- Purpose: a fixed stub axle on the back of a wrist servo, on which one cheek of the hand's yoke turns.
- Datum: the servo's back face. On the axis it has a 5 mm recess, 1.5 mm deep, with an M3 thread below it, 6 mm long.
- Cheek: sintered nylon, inner face at 3.5 mm, outer face at 6.5 mm, bore 10 mm. It swings 204° and must not touch the servo.
- Load: 48 N sideways on the axle.
- Nothing should stand out past 8 mm, since a lead passes there.
- No lubrication, indoors; 300 a year.

The axle runs dry in nylon, so I choose acetal: it slides well on PA12 and turns cleanly to size. The journal is 9.75 mm in the 10 mm bore and reaches 7 mm, just past the cheek. At 48 N the pressure is about 2 MPa.

A 14 mm flange, 3 mm thick, seats on the servo and leaves 0.5 mm to the cheek. A 4.8 mm spigot in the servo's recess centres the piece, so the screw only has to clamp. The spigot is 1.2 mm long and the recess 1.5 mm deep, which leaves 0.3 mm at its tip: at the full 1.5 mm it could land first and keep the flange off the servo.

One M3 x 10 screw holds it. Its head sits 4.5 mm up in a 6 mm counterbore, below the journal's end, and 4 mm of thread engage in the servo.

Journal and screw seat are turned in the first set-up, the spigot in the second. At 300 a year, bar turning needs no tool of its own.

CAD program (CadQuery, mm):

```python
"""Idler. The stub axle on the back of the wrist servo, opposite its output"""

import cadquery as cq

LEAD_IN = 0.5
FIT = 0.1
HEAD_ROOM = {2: 4.4, 3: 6, 4: 8}
EDGE = 0.3
IDLER_D, IDLER_T, JOURNAL_D, JOURNAL_L = 14, 3, 10, 4
JOURNAL_PLAY, SPIGOT_D, SPIGOT_L, IDLER_SEAT = 0.25, 5, 1.2, 4.5  # the spigot ends 0.3 short of the recess's floor
BOLT_HOLE = 3.2


def idler_outline():
    spigot, journal, tip, top = SPIGOT_D / 2 - FIT, (JOURNAL_D - JOURNAL_PLAY) / 2, -SPIGOT_L, IDLER_T + JOURNAL_L
    return [(spigot - EDGE, tip), (spigot, tip + EDGE), (spigot, 0), (IDLER_D / 2, 0), (IDLER_D / 2, IDLER_T), (journal, IDLER_T),
            (journal, top - LEAD_IN), (journal - LEAD_IN, top)]


top = IDLER_T + JOURNAL_L
idler = (
    cq.Workplane("XZ")
    .polyline([(0, -SPIGOT_L), *idler_outline(), (0, top)])
    .close()
    .revolve(360, (0, 0, 0), (0, 1, 0))
    .faces(">Z")
    .workplane(origin=(0, 0, top))
    .cboreHole(BOLT_HOLE, HEAD_ROOM[3], top - IDLER_SEAT)
)

result = idler
```
